One folding propeller blade for a heavy spraying drone, for rotors that turn anticlockwise seen from above. We need 240,000 a year, at a price that rules out hand work.

- It pivots freely on a 10 mm shoulder bolt, 45 mm from the rotor's axis, and straightens itself as the rotor turns.
- Clear height between the two thrust washers: 12 mm, sprung by a wave washer that presses them on the root with about 200 N and can give 0.7 mm more; washers 20 mm in diameter.
- Two blades sweep a circle of 1,375 mm.
- Top speed 2,500 rpm; lift up to 95 N a blade.
- The root may reach 21 mm from the pivot toward the rotor's axis.
- Rain, grit, crop chemicals, 0 to 45 °C.

The price and the number call for moulding, so I take PA6-GF30 and let the root carry what the material lacks in strength. The blade runs 642.5 mm from pivot to tip. Its mass moment about the rotor's axis is near 0.063 kg m, so at 262 rad/s it pulls with 4.3 kN.

The eye is 36 mm across and 12 mm thick. Solid, it would cool slowly and sink, so flutes 2.6 mm wide core it from below. Round the eye they leave an unbroken outer rib. The net section there is about 266 mm², or 16 MPa, and the bolt presses with 36 MPa. The shank beyond the eye, cut by four flutes, has only about 205 mm², or 21 MPa, before the lift bends it. The edge of the hole sees several times the mean, and wet nylon tires, so overspeed and endurance spins must come first.

The chord is widest, 82 mm, at 160 mm from the pivot, where the pitch is 15°. It falls to 6° at the tip, where the air comes in fastest. The tool gates at the root.

The model, in CadQuery:

```python
"""CCW blade."""

import math
import cadquery as cq

DRAFT = 1.0
PIN_D = 10
BLADE_R = 45
BLADE_ROOT = (36, 12)
SWEPT_D = 1375
FLUTE_Y, FLUTE_W, FLUTE_END = (4, 10.9), 2.6, 76  # narrow flutes along the pull core the thick root from below
BLADE_ROWS = [(2, 17, -17, 9.2, 0, 0), (30, 17.5, -18.5, 7.8, 2, 0), (62, 20.5, -27, 5.9, 6, 0), (105, 26, -43, 5.8, 12, -1), (160, 29, -53, 6, 15, 0),
              (240, 28, -50, 5.7, 13.5, 0), (330, 25, -43, 5.2, 11.5, 0), (420, 21, -35, 4.4, 9.5, 0), (510, 17, -28, 3.6, 8, 0),
              (585, 12, -22, 2.8, 7, -1), (SWEPT_D / 2 - BLADE_R, 2, -18, 2, 6, -5)]


def tan(angle):
    return math.tan(math.radians(angle))


def slot(x, y, half, draft):
    """A round-cornered bar from x to beyond the flutes' end, half wide to each side of y, that widens downwards by draft."""
    top, bottom, end = 2.5, -7, FLUTE_END + 20
    sections = []
    for level in (top, bottom):
        grow = (top - level) * tan(draft)
        section = cq.Sketch().rect(end - x + 2 * grow, 2 * (half + grow)).vertices().fillet(half + grow - 0.1)
        sections.append(section.moved(cq.Location((0, 0, level))))
    return cq.Workplane("XY").placeSketch(*sections).loft(ruled=True).translate(((x + end) / 2, y, 0))


def blade_point(row, share, side=0):
    """A point of a cambered aerofoil, share of the chord behind the leading edge, on its back (1), face (-1) or middle line."""
    x, lead, trail, thick, pitch, rise = row
    half = 5 * thick * (0.2969 * math.sqrt(share) - 0.126 * share - 0.3516 * share**2 + 0.2843 * share**3 - 0.1036 * share**4) + share * max(0.5, 2.9 - x / 30)
    y = lead + (trail - lead) * share
    return y, rise + (y - (lead + trail) / 2) * tan(pitch) + min(pitch, 7) * 0.02 * (lead - trail) * share * (1 - share) + side * half


def blade_section(row):
    shares = (1, 0.8, 0.55, 0.3, 0.12, 0.03)
    points = [blade_point(row, s, 1) for s in shares] + [blade_point(row, 0)] + [blade_point(row, s, -1) for s in shares[::-1]]
    return cq.Workplane("YZ", origin=(row[0], 0, 0)).spline(points, parameters=list(range(len(points)))).close().val()


def make_ccw_blade():
    """The eye carries 4.3 kN at full speed; the shank's outer ribs run unbroken round it."""
    r, half, w = BLADE_ROOT[0] / 2, BLADE_ROOT[1] / 2, FLUTE_W / 2
    root = (
        cq.Workplane("XZ")
        .polyline([(0, -half), (r - 0.8, -half), (r - 0.2, 0.6 - half), (r, 0), (r - 0.2, half - 0.6), (r - 0.8, half), (0, half)])
        .close()
        .revolve(360, (0, 0), (0, 1))
    )
    pin = cq.Workplane("XY").circle((PIN_D + 0.2) / 2).extrude(half, both=True)

    inner, outer = FLUTE_Y
    flutes = slot(-outer - w, 0, outer + w, DRAFT).cut(slot(-outer + w, 0, outer - w, -DRAFT))
    for y in (inner, -inner):
        flutes = flutes.union(slot(6.4, y, w, DRAFT))
    depth = (
        cq.Workplane("XZ")
        .polyline([(-r, -8), (-r, 2), (12, 2), (r, 1.4), (FLUTE_END - 8, 1), (FLUTE_END, -5), (FLUTE_END, -8)])
        .close()
        .extrude(r, both=True)
    )

    blade = cq.Workplane(obj=cq.Solid.makeLoft([blade_section(row) for row in BLADE_ROWS]))
    return blade.union(root).cut(pin).cut(flutes.intersect(depth))


result = make_ccw_blade()
```
